- The live part of a test socket, at up to 5 kV and a few milliamperes. Four in each instrument: 20,000 a year.
- Datum: the floor inside an insulating sleeve, on which this part stands; up is toward the user.
- Sleeve: bore 4.7 mm for the first 3 mm, then 4.8 and widening. The mouth is 23.3 up. The part must end at least 5.5 below the mouth, out of reach.
- Plug: a 4 mm sprung pin that reaches up to 19 below the mouth and pushes with 40 N.
- Below the datum: sleeve floor 1.2 and case wall 2.0, both with 3.2 mm holes. Then come an M3 nut (2.4), a solder tag (0.5) and a second M3 nut (2.4).
- It must not turn or pull out with the plug.

The plug brings the spring, so the contact can be a plain tube with a stud, turned from free-cutting brass bar and plated.

The body is 4.8 mm across and 16.8 long, and ends 6.5 mm below the mouth. Its 4.0 mm bore is 13.5 mm deep, so it reaches 20 mm below the mouth and the pin never strikes the bottom. The wall is 0.4 mm, which is enough because it need not flex.

The lowest 3.3 mm is solid. The tight part of the sleeve grips there, on a knurl, so the press fit can't narrow the bore.

The M3 stud is 9.5 mm long. Floor, wall, tag and nuts take 8.5, which leaves 1 mm beyond the second nut. The shoulder between body and stud bears the plug's push: 40 N on 10 mm2 is 4 MPa. The nut takes the pull. Small chamfers lead in the plug and the nuts.

The model, in OpenSCAD:

```openscad
// Socket contact.

$fn = 96;

CONTACT_SUNK = 6.5;
PLUG_D = 4;
SLEEVE_LENGTH = 24.5;
SLEEVE_FLOOR = 1.2;
PLUG_DEPTH = 13.5;
CONTACT_D = 4.8;
CONTACT_THREAD = 3;
CONTACT_STUD = 9.5;
STUD_CHAMFER = 0.4;
MOUTH_CHAMFER = 0.2;
CONTACT_LENGTH = SLEEVE_LENGTH - SLEEVE_FLOOR - CONTACT_SUNK;

rotate_extrude()
    polygon([
        // stud
        [0, -CONTACT_STUD],
        [CONTACT_THREAD / 2 - STUD_CHAMFER, -CONTACT_STUD],
        [CONTACT_THREAD / 2, -CONTACT_STUD + STUD_CHAMFER],
        [CONTACT_THREAD / 2, 0],
        // body
        [CONTACT_D / 2, 0],
        [CONTACT_D / 2, CONTACT_LENGTH],
        // plug hole
        [PLUG_D / 2 + MOUTH_CHAMFER, CONTACT_LENGTH],
        [PLUG_D / 2, CONTACT_LENGTH - MOUTH_CHAMFER],
        [PLUG_D / 2, CONTACT_LENGTH - PLUG_DEPTH],
        [0, CONTACT_LENGTH - PLUG_DEPTH],
    ]);
```
